This part is the cabinet's half of a hidden door hinge, four to a door and 12,000 a year, for either upright. From the hinge axis, the upright's face is 19 mm behind, with two M6 holes 22.5 mm inboard and 12.5 mm above and below the hinge's middle that need 0.5 mm of setting, and the cabinet's sealing edge is 38 mm inboard; the door's fork leaves a gap 37.9 mm long and 5.7 mm outboard of the axis, and its 5.9 mm pin has a groove at the hinge's middle by which it must be held, releasable only with the door open. The gasket pulls the axis away from the cabinet for years with up to 200 N, and at 120 degrees of opening the fork's shoulder, flat and level with the axis, bears 6 to 9 mm from it with 17 Nm.

Knuckle, leaning arm and foot make an awkward shape to machine 12,000 times a year, so it is die cast in zinc. The bore is then drilled and reamed to 6 mm.

The arm leans at the stop angle, with one face in a plane through the axis, so the fork's shoulder lands flat on it at 120 degrees. It is 5.3 mm thick: 17,000 / (35.6 × 5.3² / 6) = 102 MPa, against the 133 I allow. At 4 mm it would be 179.

The gasket's pull matters because zinc creeps. On a bare 5 mm foot, 200 N × 22.5 mm across the screw holes gives 32 MPa. A rib 5 mm thick and 15 mm high between the screws about halves that. The 7 mm holes give the setting.

A boss at mid-height is tapped M4 for a set screw into the pin's groove. It faces inboard, where the shut door covers it. Being alike above and below its middle, the arm fits either upright. Bevelled knuckle ends lead it into the fork.

The model, in build123d:

```python
"""Hinge arm. The cabinet's half: a foot, an arm that leans at the angle at which the door stops, and a boss for the pin's set screw.

The origin is on the upright's face, 19 mm straight behind the hinge axis at the hinge's middle; x runs outboard, y along the axis and z toward the shut door.
"""

from math import radians, tan
from build123d import *

WIDTH = 469
DRAFT = 1
ROOT_R = 0.6
PITCH, CABINET_X, CABINET_DEPTH = 25, 200, 36
FOOT_T, FOOT_L, FOOT_EDGE, RIB_T, RIB_H, M6_HOLE = 5, 48, 9, 5, 15, 7
HINGE_X, HINGE_DEPTH, OPENING = WIDTH / 2 - 12, 17, 120
KNUCKLE_R = 5.5
KNUCKLE_L = 36
HINGE_BORE = 6
BORE_MOUTH = 7.5
ARM_T = 5.3
SET_SCREW, SET_BOSS_X, SET_BOSS_W = (4, 6), -8.5, 8


def roots(part, z, way=1):
    """The inside corners at which walls rise (or hang) from the level z."""
    level = part.edges().filter_by(Plane.XY).filter_by_position(Axis.Z, z - 0.01, z + 0.01)
    return level.filter_by(lambda edge: part.distance_to(edge @ 0.5 + (0, 0, 0.3 * way)) < 0.2)


def bore_mouths(length, axis):
    """Both ends of a hinge's bore, in faces that are drafted from that length at the base."""
    return [Pos(0, s * (length / 2 - axis * tan(radians(DRAFT))), axis) * Rot(X=-90 * s) for s in (-1, 1)]


def web(outline, width):
    """A drafted rib or boss about y = 0, with that (x, z) outline."""
    with BuildPart(mode=Mode.PRIVATE) as piece:
        with BuildSketch():
            Rectangle(2 * FOOT_L, width)
        extrude(amount=CABINET_DEPTH, taper=DRAFT)
        with BuildSketch(Plane.XZ):
            Polygon(outline, align=None)
        extrude(amount=width, both=True, mode=Mode.INTERSECT)
    return piece.part


def foot(root, screw, rib_top):
    """Runs from x = root past two cabinet screws. The rib between them keeps the zinc from creeping under the gasket's pull."""
    way = 1 if screw > root else -1
    heel = screw + way * FOOT_EDGE
    with BuildPart(mode=Mode.PRIVATE) as piece:
        with BuildSketch(), Locations(((root + heel) / 2, 0)):
            RectangleRounded(abs(heel - root), FOOT_L, 3)
        extrude(amount=FOOT_T, taper=2 * DRAFT)
        add(web([rib_top, (root + 2 * way, 0), (heel - way, 0), (heel - 2 * way, RIB_H / 2), (screw, RIB_H)], RIB_T))
        with BuildSketch(), Locations((screw, 0)), GridLocations(0, PITCH, 1, 2):
            Circle(M6_HOLE / 2)
        extrude(amount=FOOT_T, taper=-2 * DRAFT, mode=Mode.SUBTRACT)
    return piece.part


drilled = True

axis, screw = CABINET_DEPTH - HINGE_DEPTH, CABINET_X - HINGE_X
root = axis / tan(radians(OPENING))
with BuildPart() as arm:
    with BuildSketch(Plane.XZ), Locations((0, axis)):
        Circle(KNUCKLE_R)
        Rectangle(2 * axis, ARM_T, rotation=-OPENING, align=(Align.MIN, Align.MAX))
    extrude(amount=KNUCKLE_L, both=True)
    with BuildSketch():
        Rectangle(4 * axis, KNUCKLE_L)
    extrude(amount=2 * axis, taper=DRAFT, mode=Mode.INTERSECT)
    with BuildSketch(Plane.YZ), Locations((0, axis + KNUCKLE_R)), GridLocations(KNUCKLE_L, 0, 2, 1):  # lead into the fork
        RegularPolygon(2, 4)
    extrude(amount=KNUCKLE_R, both=True, mode=Mode.SUBTRACT)
    add(foot(root, screw, (-KNUCKLE_R, RIB_H)))
    fillet(roots(arm.part, FOOT_T), ROOT_R)
    add(web([(SET_BOSS_X - 0.2, axis - 7), (-1, axis), (-1, axis + 4), (SET_BOSS_X + 0.1, axis + 4)], SET_BOSS_W))
    if drilled:
        with Locations(bore_mouths(KNUCKLE_L, axis)):
            CounterSinkHole(HINGE_BORE / 2, BORE_MOUTH / 2, KNUCKLE_L / 2, 90)
        with Locations(Pos(SET_BOSS_X, 0, axis) * Rot(Y=-90)):
            Hole(SET_SCREW[0] / 2, -SET_BOSS_X)  # M4

result = arm.part
```
